A small robot needs a top cover that lies between its frame and two payload rails, 300 a year. Take the middle of its top face as datum, x toward the nose. The frame's plate supports it from below and has M4 nuts at x ±69 and ±200, y ±90. The 40 mm wide rails are screwed down through it and press up to 200 N on it. Caps at the rails' ends are held from below by 2.9 mm screws at x ±221, y ±90. A 20 mm payload socket goes in at x 174.5. Side covers bear on upright faces at y ±110 and need M4 fixings there, at x ±103.5 and 61 mm down. At the tail, two buttons 57 mm apart have heads that reach forward to x -242, and must stay free from above. Hands touch all its edges, and the robot has to stay light enough for one person to lift.

The rails clamp the deck flat on the frame, so it is squeezed and hardly bent. It can therefore be light: 0.13 m² of 2 mm sheet weighs 1.3 kg less in aluminium than in steel. I choose 5052-H32, which takes the tight bends, and cut and fold it from one blank.

Skirts fold down on both sides to y ±110. They are 10 mm deep toward the ends, with a point of 17 mm at the tail, and 15 mm in the middle, and on each side two legs run further down to carry the clinch nuts of the side cover. The holes for these nuts lie 7 mm from the legs' edges at x ±110.5: M4 clinch nuts need 6.9 mm, and edges at x ±110 would leave them only 6.5 mm.

The nose falls 20 mm at 45 degrees and ends in a folded lip, so that no raw edge faces a shin. At the tail a notch starts at x -237 and widens rearward, which frees both buttons; the wings beside it droop by 12 degrees. Rail holes are 5 mm for M4, because they must meet nuts in a welded frame. The outer cut edges are brushed to 0.3 mm before bending.

The model, in FreeCAD:

```python
"""Deck. The origin is the middle of its top face, but x runs toward the tail here, so each x of the brief changes its sign.
Heights such as SKIRT_Z count from the ground, where the top face lies at DECK_Z."""

import math
import FreeCAD as App
import Part
from FreeCAD import Vector

DECK_Z = 171
DECK_T = 2
SOCKET_D = 20
PANEL_PLAY = 0.6
DECK_Y, NOSE_X, TAIL_X = 110, -247, 248
NOSE_ANGLE, NOSE_DROP, NOSE_Y, NOSE_LIP = 45, 20, 91, 9
TAIL_ANGLE, TAIL_L, TAIL_LIP = 12, 22, 9
NOTCH_X, NOTCH_Y, NOTCH_MOUTH = 237, 45, 70
SKIRT_Z, TAB_X, TAB_Z = 161, 118, 113
TAB_HOLES, TAB_HOLE_D = ((114.5, 134.5), (114.5, 118)), 3
PLUG_X = -174.5
RAIL_L = 428
RAIL_Y = 90
RAIL_SCREWS = (-200, -69, 69, 200)
CAP_X = RAIL_L / 2 + 0.5
CAP_SCREW_X = 6.5
POD_SCREW = (103.5, 110)
POD_EDGE = 110.5  # M4 clinch nuts need 6.9 from the middle of the hole to the leg's edge
CLEAR = {3: 3.4, 4: 4.5, 5: 5.5}
WIDE = {4: 5, 5: 5.8}  # clearance holes that meet bent or welded work
CLINCH = {4: (5.4, 7.9)}  # hole and body of the self-clinching nuts
EDGE_BREAK = 0.3  # on the cut edges of the deck, which is too long to tumble
SIDES = (-1, 1)


def tan(degrees):
    return math.tan(math.radians(degrees))


def sin(degrees):
    return math.sin(math.radians(degrees))


def cos(degrees):
    return math.cos(math.radians(degrees))


def grid(dx, dy, x=0, y=0):
    """The corners of a rectangle about x, y."""
    return sorted({(x + i * dx / 2, y + j * dy / 2) for i in SIDES for j in SIDES})


def across(half):
    """An outline from its half at +x."""
    return [*half, *[(-x, y) for x, y in reversed(half) if x]]


def along(half):
    """An outline from its half at +y."""
    return [*half, *[(x, -y) for x, y in reversed(half) if y]]


def drill(plane, places, d, depth):
    """Flat-ended holes into the plane."""
    return [Part.makeCylinder(d / 2, depth, Vector(x, y, -depth)).transformed(plane.toMatrix()) for x, y in places]


def setback(angle, t):
    """From the corner of two sheet faces to the start of the bend. The inside radius is t."""
    return 2 * t * tan(angle / 2)


def flange(face, at, heading, angle):
    """The plane of a flange that leaves the face at a corner, y along it. The sheet lies below its planes; a positive angle bends down."""
    turn = App.Rotation(Vector(0, 0, 1), heading - 90) * App.Rotation(Vector(1, 0, 0), -angle)
    return face * App.Placement(at, turn)


def bend(plane, angle, t, width, middle=0.0):
    """The bend at the root of a flange."""
    y = setback(angle, t)
    corners = ((-1, 0), (1, 0), (1, -t), (-1, -t), (-1, 0))
    section = Part.Face(Part.makePolygon([Vector(middle + x * width / 2, y, z) for x, z in corners]))
    return section.revolve(Vector(0, y, -2 * t), Vector(1, 0, 0), angle).transformed(plane.toMatrix())


def panel(plane, outline, t):
    """A flat of sheet below the plane."""
    face = Part.Face(Part.makePolygon([Vector(x, y, 0) for x, y in [*outline, outline[0]]]))
    return face.extrude(Vector(0, 0, -t)).transformed(plane.toMatrix())


def lip(face, start, end, angle, t, depth, skew=0.0):
    """A narrow flange on the straight edge of a flat, which lies to the left of start to end."""
    start, end = Vector(*start, 0), Vector(*end, 0)
    edge = end - start
    heading = math.degrees(math.atan2(edge.y, edge.x)) - 90
    root, half = setback(angle, t), edge.Length / 2 - 0.5
    plane = flange(face, (start + end) * 0.5 + Vector(cos(heading), sin(heading), 0) * root, heading, angle)
    shift = skew * (depth - root)
    return [bend(plane, angle, t, 2 * half),
            panel(plane, [(-half, root), (half, root), (half + shift, depth), (-half + shift, depth)], t)]


def cut_edges(sheet, t):
    """The edges along each straight cut of a sheet piece, but for the small steps of its bend reliefs."""
    def through(edge):
        return isinstance(edge.Curve, Part.Line) and abs(edge.Length - t) < 1e-6

    cuts = [face for face in sheet.Faces
            if isinstance(face.Surface, Part.Plane) and face.Area > t and any(map(through, face.Edges))]
    return [(face, [edge for edge in face.Edges if not through(edge)]) for face in cuts]


RAIL_HOLES = [(x, side * RAIL_Y) for side in SIDES for x in RAIL_SCREWS]
CAP_HOLES = grid(2 * (CAP_X + CAP_SCREW_X), 2 * RAIL_Y)

square, nose_root, tail_root = setback(90, DECK_T), setback(NOSE_ANGLE, DECK_T), setback(TAIL_ANGLE, DECK_T)
edge, first, last = DECK_Y - square, NOSE_X + nose_root, TAIL_X - tail_root
tip = TAIL_X + TAIL_L * cos(TAIL_ANGLE)
notch = NOTCH_Y + (NOTCH_MOUTH - NOTCH_Y) * (last - NOTCH_X) / (tip - NOTCH_X)
top = App.Placement()
flat = panel(top, along([(first, edge), (last, edge), (last, notch), (NOTCH_X, NOTCH_Y)]), DECK_T)
flanges, holes = [], []

# nose, with a lip on its three free edges
nose = flange(top, Vector(NOSE_X, 0, 0), 180, NOSE_ANGLE)
run = NOSE_DROP / sin(NOSE_ANGLE) - nose_root
near, far = (edge - 0.5, nose_root), (NOSE_Y - 1.5, run)
flanges.append(bend(nose, NOSE_ANGLE, DECK_T, 2 * near[0]))
flanges.append(panel(nose, across([near, far]), DECK_T))
fall = math.degrees(math.atan2(NOSE_DROP, math.hypot(NOSE_DROP, DECK_Y - NOSE_Y)))
upright = math.degrees(math.acos(sin(NOSE_ANGLE) * math.sin(math.atan2(DECK_Y - NOSE_Y, NOSE_DROP))))
flanges += lip(nose, far, (-far[0], run), 90 - NOSE_ANGLE, DECK_T, NOSE_LIP)
flanges += lip(nose, near, far, upright, DECK_T, NOSE_LIP * cos(fall), -tan(fall))
flanges += lip(nose, (-far[0], run), (-near[0], nose_root), upright, DECK_T, NOSE_LIP * cos(fall), tan(fall))

for side in SIDES:
    # tail wing beside the notch for the buttons
    wing = flange(top, Vector(TAIL_X, 0, 0), 0, TAIL_ANGLE)
    flanges.append(bend(wing, TAIL_ANGLE, DECK_T, edge - 0.5 - notch, side * (edge - 0.5 + notch) / 2))
    inner = [(side * NOTCH_MOUTH, TAIL_L), (side * (notch + 2), tail_root + 2)]
    flanges.append(panel(wing, [(side * notch, tail_root), (side * (edge - 0.5), tail_root), (side * (DECK_Y - 1), 4),
                                (side * (DECK_Y - 1), TAIL_L), *inner], DECK_T))
    flanges += lip(wing, *inner[::side], 90, DECK_T, TAIL_LIP)

    # skirt, with the legs that carry the side cover
    skirt = flange(top, Vector(0, side * DECK_Y, 0), 90 * side, 90)
    flanges.append(bend(skirt, 90, DECK_T, last - first - 1, side * (first + last) / 2))
    leg = [(TAB_X + 21, SKIRT_Z), (TAB_X, SKIRT_Z - 22), (TAB_X, TAB_Z + 3), (TAB_X - 3, TAB_Z), (POD_EDGE, TAB_Z),
           (POD_EDGE, POD_SCREW[1] - 7), (POD_SCREW[0] - 7, POD_SCREW[1] - 7), (POD_SCREW[0] - 14, SKIRT_Z - 5)]
    tail = [(first + 0.5, DECK_Z - square), (last - 0.5, DECK_Z - square), (tip - 0.5, DECK_Z - TAIL_L * sin(TAIL_ANGLE) - DECK_T - 0.5),
            (tip - 0.5, DECK_Z - TAIL_L * sin(TAIL_ANGLE) - DECK_T - 2), (TAIL_X, SKIRT_Z - 7), (TAIL_X - 14, SKIRT_Z)]
    flanges.append(panel(skirt, [(side * x, DECK_Z - z) for x, z in [*tail, *across(leg), (first + 0.5, SKIRT_Z)]], DECK_T))
    holes += drill(skirt, [(way * x, DECK_Z - z) for x, z in TAB_HOLES for way in SIDES], TAB_HOLE_D, DECK_T)
    holes += drill(skirt, [(way * POD_SCREW[0], DECK_Z - POD_SCREW[1]) for way in SIDES], CLINCH[4][0], DECK_T)

holes += drill(top, RAIL_HOLES, WIDE[4], DECK_T)
holes += drill(top, CAP_HOLES, CLEAR[3], DECK_T)
holes += drill(top, [(PLUG_X, 0)], SOCKET_D + PANEL_PLAY, DECK_T)
deck = flat.multiFuse(flanges).removeSplitter().cut(holes).Solids[0]

# the short cuts deep in the corner seams are drawn square
seams = []
broken = [e for e in deck.Edges if isinstance(e.Curve, Part.Circle) and abs(2 * e.Curve.Radius - TAB_HOLE_D) < 1e-6]
for cut, edges in cut_edges(deck, DECK_T):
    if cut.normalAt(0, 0).z > 0.9:  # a skirt's upper edge, under its tail wing
        seams += edges
    elif cut.Area > 3 * DECK_T ** 2 or abs(cut.CenterOfMass.x) < NOTCH_X or cut.CenterOfMass.x > tip - 1:
        broken += edges
deck = deck.makeChamfer(EDGE_BREAK, broken)
deck.fix(1e-7, 1e-7, 1e-2)
grooves = []
for seam in seams:
    start, end = [vertex.Point for vertex in seam.Vertexes]
    out = Vector(0, EDGE_BREAK, 0)
    up = (end - start).cross(out) * (1 / seam.Length)
    corners = [start + out, start + up, start - out, start - up, start + out]
    grooves.append(Part.Face(Part.makePolygon(corners)).extrude(end - start))
deck = deck.cut(grooves).Solids[0]
deck.fix(1e-7, 1e-7, 1e-2)

result = deck
Part.show(result)
```
